The forearm of a small school robot arm has two side plates with a gripper's palm trapped between them; this is the plate on the undriven side. From the elbow axis as datum, with x toward the gripper, it turns on a fixed nylon neck 4.5 mm across and 3.5 mm long between collar and nut. The palm is 3 mm thick and enters with two tabs, 8 mm wide and 3 mm long. They lie 7.5 mm to either side of the point (52, 4.5), along a line that rises by 6.5°. An M3 screw at (72.5, 0) fastens the plate to a nylon standoff, 5.5 mm across flats, which ties the two plates together 42 mm apart. The palm is 42 mm wide between them too. Forearm, fingers and a 10 g load bend the pair with at most 33 N mm at the elbow. Low mass matters. 3,000 a year.

A 3 mm sheet gives 0.5 mm of end play on the neck and lets the palm's tabs end flush outside, so I take laser-cut plywood of that thickness. The elbow hole is 4.7 mm, which leaves 0.2 mm for turning.

The palm's slots are 8.25 × 3.25 mm and follow its 6.5° slope. Two separate slots hold it against twisting and keep solid wood between them. The standoff at the far end takes the screw's pull and sets the gap between the plates. It is as long as the palm is wide, so the palm is trapped rather than clamped, and needs no screw of its own.

The plate is a dog-bone, 87 mm long, with ends of 10 mm radius and a 13.5 mm waist. The slots sit high in it, so only 1.7 mm of wood is left above them at the thinnest corners. The wood below, at least 8.5 mm, carries the bending: even the whole 33 N mm gives 33 / 36 = 0.9 MPa. A hard knock on the upper edge is the risk.

CAD program (CadQuery, mm):

```python
"""Forearm pivot plate."""

from math import acos, cos, sin
import cadquery as cq

PLY = 3
M3_HOLE = 3.2
TAB_PLAY = 0.25
BUSH_NECK = 4.5
BUSH_HOLE = BUSH_NECK + 0.2
FORE_L, FORE_R, FORE_WAIST, FORE_TIE = 67, 10, 13.5, 72.5
PALM_AT, PALM_TILT = (52, 4.5), 6.5
PALM_TAB = 8
PALM_TAB_X = 7.5


def dog_bone(x0, x1, r, waist):
    """Two round ends joined by hollow arcs."""
    half, mid = (x1 - x0) / 2, (x0 + x1) / 2
    hollow = (half**2 + (waist / 2) ** 2 - r**2) / (2 * r - waist)
    angle = acos(half / (r + hollow))
    tx, ty = r * cos(angle), r * sin(angle)
    return (
        cq.Workplane("XY")
        .moveTo(x0 + tx, ty)
        .threePointArc((x0 - r, 0), (x0 + tx, -ty))
        .threePointArc((mid, -waist / 2), (x1 - tx, -ty))
        .threePointArc((x1 + r, 0), (x1 - tx, ty))
        .threePointArc((mid, waist / 2), (x0 + tx, ty))
        .close()
    )


palm_slots = (
    cq.Workplane("XY", origin=(*PALM_AT, 0))
    .transformed(rotate=(0, 0, PALM_TILT))
    .rarray(2 * PALM_TAB_X, 1, 2, 1)
    .rect(PALM_TAB + TAB_PLAY, PLY + TAB_PLAY)
    .extrude(PLY)
)

# The origin is the elbow's axis.
result = (
    dog_bone(0, FORE_L, FORE_R, FORE_WAIST)
    .extrude(PLY)
    .cut(palm_slots)
    .faces(">Z")
    .workplane(origin=(0, 0, 0))
    .hole(BUSH_HOLE)
    .faces(">Z")
    .workplane(origin=(FORE_TIE, 0, 0))
    .hole(M3_HOLE)
)
```
